- The last sprocket of a chain drive; it bends a robot's wrist by turning a 12 mm cross shaft.
- Chain: 05B, 8 mm pitch, 5 mm rollers, plates 3.5 mm outside the pitch line. Fatigue limit 1,260 N, pretension 120 N.
- Datum: middle of the chain row. A fork's cheek stands at +5 mm. A thrust shim needs its running face at about -8.1 mm.
- The chain may reach no more than 32 mm from the axis, or it rubs a rubber boot.
- Torque 19 N m rated, 30 N m peak, reversing, without play on the shaft.
- The shaft has a 4 mm cross hole at -4.6 mm.
- For setting zero, a 3 mm pin comes through the cheek 18.5 mm from the axis; seen along the shaft, it then stands in line with the cross hole.
- 200 a year.

Chain strength and the boot leave little choice of tooth number. With 22 teeth the pitch radius is 28.1 mm: 30 N m plus pretension pull 1,190 N, under the 1,260 N limit, and the plates reach 31.6 mm. One tooth more would reach 32.9 mm; 17 teeth would pull 1,500 N.

A 32 mm hub on one side runs to the shim and holds the cross hole. A heavy 4 mm spring pin there sees 30 / 0.012 = 2.5 kN in each shear plane and takes up the play that a key would leave. On the other side a 24 mm boss ends 0.02 mm short of the cheek, so the sprocket also locates the shaft sideways.

The zero hole passes through the toothed disc just outside the hub. The blank is turned from C45, its roller seats are milled, and the 12 mm bore is reamed.

CAD program (FreeCAD, mm):

```python
"""Pitch sprocket."""

import math
import FreeCAD as App
import Part
from FreeCAD import Vector

SPRING_PIN, SHIM = 4, 0.5
HOME_PIN = 3


def polar(r, angle, about=(0, 0)):
    return about[0] + r * math.cos(math.radians(angle)), about[1] + r * math.sin(math.radians(angle))


def heading(a, b):
    return math.degrees(math.atan2(b[1] - a[1], b[0] - a[0]))


CHAIN_P = 8
TOOTH_W = 2.7
ROLLER_SEAT, SEAT_MOUTH = 2.6, (6, 5)
MIDDLE = 22
FORE_PLANE = {4: 43, 5: 33, 6: -33}
END_PLAY = 0.02
PITCH_HOME = -18.5
SHIM_ROOM = SHIM + END_PLAY
MITRE_BACK = FORE_PLANE[5] + TOOTH_W / 2
PITCH_SEAT = 12
PITCH_PINS = (0, 38.4)
FORK_Y = (48, 55)


def lever(a, ra, b, rb):
    """Two circles and the tangents between them."""
    along, spread = heading(a, b), math.degrees(math.acos((ra - rb) / math.dist(a, b)))
    big = [Vector(*polar(ra, angle, a), 0) for angle in (along + spread, along + 180, along - spread)]
    small = [Vector(*polar(rb, angle, b), 0) for angle in (along - spread, along, along + spread)]
    return Part.Face(Part.Wire([
        Part.Arc(*big).toShape(),
        Part.LineSegment(big[2], small[0]).toShape(),
        Part.Arc(*small).toShape(),
        Part.LineSegment(small[2], big[0]).toShape(),
    ]))


def turned(*points):
    """Revolves (radius, z) points about Z; a third number chamfers that corner."""
    line = []
    for before, p, after in zip(points[-1:] + points, points, points[1:] + points[:1]):
        line += [polar(p[2], heading(p, q), p) for q in (before, after)] if len(p) > 2 else [p]
    profile = Part.makePolygon([Vector(r, 0, z) for r, z in line + line[:1]])
    return Part.Face(profile).revolve(Vector(0, 0, 0), Vector(0, 0, 1), 360)


def chain_radius(teeth):
    return CHAIN_P / 2 / math.sin(math.pi / teeth)


def sprocket_tip(teeth):
    return round(chain_radius(teeth) + 1.5, 1)


def sprocket_teeth(blank, teeth):
    """Cuts the roller seats of ISO 606 chain 05B, with a seat on +X."""
    gap = lever((chain_radius(teeth) + SEAT_MOUTH[0], 0), SEAT_MOUTH[1], (chain_radius(teeth), 0), ROLLER_SEAT)
    gap = gap.translated(Vector(0, 0, -TOOTH_W / 2)).extrude(Vector(0, 0, TOOTH_W))
    for k in range(teeth):
        blank = blank.cut(gap.rotated(Vector(0, 0, 0), Vector(0, 0, 1), 360 * k / teeth))
    return blank


def small_blank(teeth):
    """The teeth lie at 0; the hub points to -Z."""
    tip, t = sprocket_tip(teeth), TOOTH_W / 2
    bottom = MITRE_BACK + SHIM_ROOM - FORE_PLANE[4]
    top = FORK_Y[0] - FORE_PLANE[4] - END_PLAY
    return turned((PITCH_SEAT / 2, bottom, 0.3), (16, bottom, 0.5), (16, -t), (tip, -t), (tip, t),
                  (12, t), (12, top, 0.3), (PITCH_SEAT / 2, top, 0.3))


teeth = MIDDLE

part = sprocket_teeth(small_blank(teeth), teeth)
part = part.cut(Part.makeCylinder(SPRING_PIN / 2, 34, Vector(-17, 0, PITCH_PINS[1] - FORE_PLANE[4]), Vector(1, 0, 0)))
part = part.cut(Part.makeCylinder(HOME_PIN / 2, TOOTH_W, Vector(PITCH_HOME, 0, -TOOTH_W / 2)))

result = part
Part.show(result)
```
